Beside the loading table of a lapping machine, the front overhang of a steel bench top leaves an open space that should be screened from the operator's side. The screen starts at the end of the top's front edge bar next to the table, covers at least 300 mm of the front and at least 200 mm of height, and then turns in to close the space sideways. Measured from the inner face of the top's front edge bar, a 40 mm square bearer begins 145 mm further in, and a leg brace 10 mm behind the bearer's front face; the bench's lower deck lies 280 mm under the top and must stay reachable. Coolant drips here, and the yearly number is 40.

One sheet with one bend makes both sides of the screen. The front leg is 335 mm long and lies against the inner face of the edge bar, so its upper edge is hidden. The second leg runs 145 mm inward and ends at the bearer's front face, which closes the side and keeps it 10 mm clear of the leg brace. The bend also makes the thin sheet stand stiffly, where a flat strip would flap.

It hangs down 215 mm. That leaves 65 mm open above the lower deck, so the deck can still be wiped and reached from the front.

The sheet is 2 mm S235, laser-cut and folded with a 2 mm inside radius. It carries nothing but itself. It is welded to the underside of the steel top, so no screw heads show, and is powder coated with it afterwards against the dripping coolant.

The model, in build123d:

```python
"""Top apron. z = 0 is the underside of the bench top, and y points inward; the front edge bar's inner face lies at y = -75, its end next to the table at x = -15."""

import math
from build123d import *

SHEET = 2
TOP_X = (-15, 1710)
TOP_Y = (-80, 450)
TOP_T = 5
BEARER = 40
LEG_Y = (90, 370)
ADD = Mode.ADD
HOME = Location()
SECTION = {"X": Plane.YZ, "Y": Plane.XZ, "Z": Plane.XY}
WAY = {"+X": Vector(1, 0, 0), "-X": Vector(-1, 0, 0), "+Y": Vector(0, 1, 0), "-Y": Vector(0, -1, 0), "+Z": Vector(0, 0, 1), "-Z": Vector(0, 0, -1)}


def outline(corners):
    """A face through corners (u, v), or (u, v, radius) where they are rounded."""
    points, turns = [Vector(*corner[:2]) for corner in corners], []
    for k, (corner, point) in enumerate(zip(corners, points)):
        radius = corner[2] if len(corner) > 2 else 0
        if radius:
            back, ahead = ((points[(k + step) % len(points)] - point).normalized() for step in (-1, 1))
            half = math.radians(back.get_angle(ahead)) / 2
            leg, rise = radius / math.tan(half), radius / math.sin(half) - radius
            turns.append([point + back * leg, point + (back + ahead).normalized() * rise, point + ahead * leg])
        else:
            turns.append([point])
    return joined_up(turns)


def joined_up(turns):
    """A face whose corners and three-point arcs are joined by straight lines."""
    edges = []
    for turn, following in zip(turns, turns[1:] + turns[:1]):
        if len(turn) == 3:
            edges.append(Edge.make_three_point_arc(*turn))
        if (following[0] - turn[-1]).length > 1e-6:
            edges.append(Edge.make_line(turn[-1], following[0]))
    return Face(Wire(edges))


def sheet_faces(path, t):
    """Both faces of a sheet folded along path, with inside radii of one thickness; t lies to the left, or to the right if negative."""
    ways = [(Vector(*b) - Vector(*a)).normalized() for a, b in zip(path, path[1:])]
    near, far = [], []
    for point, before, after in zip(path, ways[:1] + ways, ways + ways[-1:]):
        mitre = Vector(-before.Y - after.Y, before.X + after.X) * (t / (1 + before.dot(after)))
        turn = before.cross(after).Z * t
        radii = (0, 0) if abs(turn) < 1e-9 else (2, 1) if turn > 0 else (1, 2)
        near.append((*point, radii[0] * abs(t)))
        far.append((point[0] + mitre.X, point[1] + mitre.Y, radii[1] * abs(t)))
    return near, far


def folded(path, t):
    near, far = sheet_faces(path, t)
    return near + far[::-1]


def push(faces, axis, start, end, mode=ADD, at=HOME):
    """Extrudes faces along an axis, from start to end."""
    plane = at * Pos(WAY["+" + axis] * start) * SECTION[axis].location
    way = (at * Pos(WAY["+" + axis])).position - at.position
    extrude([plane * face for face in faces], amount=end - start, dir=way, mode=mode)


def prism(corners, axis, start, end, mode=ADD, at=HOME):
    push([outline(corners)], axis, start, end, mode, at)


y = TOP_Y[0] + TOP_T
with BuildPart() as part:
    prism(folded([(TOP_X[0], y), (320, y), (320, LEG_Y[0] - BEARER / 2)], SHEET), "Z", -215, 0)

result = part.part
```
